Please design the upright that backs up a front landing pad inside a drone's belly. Dimensions are from the nose on the chord plane: x sideways, y aft, z up.

The pad is 120 mm across, centred at x 70, y 152, under the skin. Its seat has a stiff rib at x 38, and your part stands over that rib. In a hard landing half the pad's 1.04 kN comes up there, while the batteries on the tray above press down.

The skin's inside at x 38 lies at z −49 at y 90, −59 at y 152 and −64 at y 242. The battery tray's underside is at z −38.5 and ends at a 3 mm bulkhead at y 183, which can be slotted from below. The next cross frame has its front face at y 242.4 and carries the wings' loads. Rain water must be able to run to drains near the centre line at y 177 and 237. One goes on each side of the aircraft, 120 a year.

The job is a short, direct path from pad to frame, so I use a flat plate on edge: 4 mm birch plywood, laser-cut, varnished except where it is glued.

It runs from y 90, just ahead of the pad's front edge at 92, back to the wing-load frame at 242. The pad's middle lies 31 mm ahead of the bulkhead, so the plate works as a lever over it: before the batteries' press is taken off, the bulkhead takes 520 × 90 / 59 = 793 N, and the frame holds the plate's tail up with 273 N. The frame thus keeps the plate from tipping, but it does not relieve the bulkhead, which must bear that load. The lower edge follows the skin with a 0.15 mm glue line. The upper edge is straight, 0.1 mm under the tray, so the batteries' weight in a landing goes straight down into the pad. The plate grows from about 10 mm high in front to 26 mm at the back. It passes under the bulkhead through a slot there, and so needs no notch of its own.

At x 38 the round pad spans 102 mm, of which a notch takes 8, so 520 N presses with 520 / (4 × 94) = 1.4 MPa. Two half-round notches of 4 mm radius in the lower edge, at y 173 and 234, let water through to the drains.

CAD program (build123d, mm):

```python
"""Front inner pad web."""

import math
from bisect import bisect
from functools import cache
from build123d import *

ROOT = 280
ROOT_NOSE, ROOT_CHORD = 73, 356
FLARE = 14
WING_TOP, WING_BOTTOM = 0.055, 0.057  # of the chord
SKIN = 1.0
BOND = 0.15  # glue line
BODY = [(0, -5, 807, 72, 65, 0), (40, -3.5, 799, 71, 64.5, 0), (80, 2, 773, 68, 63, 0), (120, 10, 730, 63, 60, 0), (160, 21, 668, 55.5, 54, 0),
        (190, 31, 604, 46, 46, 0.05), (215, 41, 535, 35.5, 36, 0.3), (235, 50, 488, 27.5, 28, 0.6), (255, 59.5, 457, 22.5, 23.3, 0.87),
        (ROOT, ROOT_NOSE, ROOT_NOSE + ROOT_CHORD + FLARE, ROOT_CHORD * WING_TOP, ROOT_CHORD * WING_BOTTOM, 1), (305, 86, 442, 19.5, 20, 1)]
STEPS = (0, 0.14, 0.28, 0.42, 0.56, 0.7, 0.8, 0.9, 1)
PROFILE = {("body", 1): (0, 0.26, 0.53, 0.8, 0.99, 0.91, 0.67, 0.35, 0), ("body", -1): (0, 0.34, 0.65, 0.89, 1, 0.95, 0.77, 0.43, 0),
           ("wing", 1): (0, 0.31, 0.61, 0.88, 1, 0.79, 0.52, 0.24, 0), ("wing", -1): (0, 0.33, 0.63, 0.88, 1, 0.89, 0.66, 0.35, 0)}
PLY = 3
THICK_PLY = 4
SLOT_PLAY = 0.2
JOINER_Y = 262
FRONT_BULKHEAD = 183
SPAR_BOX = 27.2
BOX_WEB_PLY = 6
BOX_WEB = JOINER_Y - (SPAR_BOX + BOX_WEB_PLY) / 2
BATTERY_TRAY_Z = -35.5
PAD_X = 70
SEAT_RIBS = 32
PAD_WEBS, PAD_WEB_FRONT = {"inner": PAD_X - SEAT_RIBS, "outer": PAD_X + SEAT_RIBS}, 90
LIMBER_R = 4


def spaced(a, b, count):
    return [a + (b - a) * k / (count - 1) for k in range(count)]


def curve(xs, ys):
    """The natural cubic spline through a table, as a function."""
    n, h = len(xs), [b - a for a, b in zip(xs, xs[1:])]
    m, gain = [0.0] * n, [0.0] * n
    for i in range(1, n - 1):
        pivot = 2 * (h[i - 1] + h[i]) - h[i - 1] * gain[i - 1]
        gain[i] = h[i] / pivot
        m[i] = (6 * ((ys[i + 1] - ys[i]) / h[i] - (ys[i] - ys[i - 1]) / h[i - 1]) - h[i - 1] * m[i - 1]) / pivot
    for i in range(n - 2, 0, -1):
        m[i] -= gain[i] * m[i + 1]

    @cache
    def at(x):
        i = min(max(bisect(xs, x) - 1, 0), n - 2)
        a, b = (xs[i + 1] - x) / h[i], (x - xs[i]) / h[i]
        return a * ys[i] + b * ys[i + 1] + ((a**3 - a) * m[i] + (b**3 - b) * m[i + 1]) * h[i] ** 2 / 6

    return at


def curves(rows):
    """One spline for each column of a table, over its first column."""
    first, *others = zip(*rows)
    return [curve(first, column) for column in others]


SHAPE = {key: curve(STEPS, heights) for key, heights in PROFILE.items()}
BODY_LINES = curves([(-row[0], *row[1:]) for row in BODY[:0:-1]] + BODY)


def body(x, u, side):
    """(y, z) on the body's outside at station x. u runs from nose to tail; side 1 is the top, -1 the belly, 0 the parting."""
    nose, tail, top, bottom, share = (line(x) for line in BODY_LINES)
    rise = side and (1 - share) * SHAPE["body", side](u) + share * SHAPE["wing", side](u)
    return nose + (tail - nose) * u * u, side * ((top if side > 0 else bottom) * rise + SKIN)


def under(form, x, u, side, depth):
    """(y, z) at a depth under the outside, measured square to it."""
    (y, z), (ya, za), (yb, zb), (yx, zx) = form(x, u, side), form(x, u - 1e-4, side), form(x, u + 1e-4, side), form(x + 0.01, u, side)
    run = math.hypot(yb - ya, zb - za)
    ny, nz = side * (zb - za) / run, -side * (yb - ya) / run
    depth *= math.hypot(1, ((yx - y) * ny + (zx - z) * nz) / 0.01)
    return y + ny * depth, z + nz * depth


@cache
def height(form, x, y, side, depth=0):
    """z over a point of the plan, at a depth under the outside."""
    low, high = 0.0, 1.0
    for _ in range(18):
        u = (low + high) / 2
        at, z = under(form, x, u, side, depth)
        low, high = (u, high) if at < y else (low, u)
    return z


def lines(*points):
    return [Edge.make_line(a, b) for a, b in zip(points, points[1:])]


def closed(first, second):
    return Wire([first, *lines(first @ 1, second @ 1), second, *lines(second @ 0, first @ 0)])


def disc(d, at=(0, 0)):
    return Face(Wire.make_circle(d / 2)).moved(Pos(*at))


def web(form, place, start, end, thick, depth=SKIN + BOND, nose=1.0, count=31):
    """The outline of a plate that stands in the x-z plane of place and follows the inside of both skins. nose over 1 crowds its points at the start."""

    def reach(t, w, side):
        z = 0
        for _ in range(2):
            p = (place * Pos(t, w, z)).position
            z += height(form, round(p.X, 3), round(p.Y, 3), side, depth) - p.Z
        return side * z

    run = [start + (end - start) * k**nose for k in spaced(0, 1, count)]
    return Face(closed(*[Edge.make_spline([(t, side * min(reach(t, w, side) for w in (-thick / 2, thick / 2)), 0) for t in run]) for side in (1, -1)]))


def lengthwise(x):
    """An upright plate whose own x runs aft."""
    return Pos(x, 0, 0) * Rot(0, 0, 90)


def plate(outline, thick):
    """A flat piece: its outline stands in the x-z plane, and its thickness lies about it."""
    with BuildPart() as flat:
        with BuildSketch(Plane.XZ):
            add(outline)
        extrude(amount=thick / 2, both=True)
    return flat.part


def laps(xs, z, way, width=PLY + SLOT_PLAY):
    """Cross-lap slots that run from z up (1) or down (-1) to the edge."""
    return [Face.make_rect(width, 200).moved(Pos(x, z + way * 100)) for x in xs]


def limbers(x, *ys):
    return [disc(2 * LIMBER_R, (y, height(body, x, y, -1, SKIN))) for y in ys]


def front_pad_web(x, end, *drains):
    """Two stand over each front pad and carry the battery tray. The outer one ends in the front bulkhead, and the inner one runs on to the box web."""
    with BuildSketch() as outline:
        add(web(body, lengthwise(x), PAD_WEB_FRONT, end, THICK_PLY, count=11))
        add([*laps([FRONT_BULKHEAD], BATTERY_TRAY_Z - PLY - 0.1, 1, 300), *limbers(x, FRONT_BULKHEAD - 10, *drains)], mode=Mode.SUBTRACT)
    return plate(outline.sketch, THICK_PLY)


result = front_pad_web(PAD_WEBS['inner'], BOX_WEB - BOX_WEB_PLY / 2 - 0.1, BOX_WEB - 11)
```
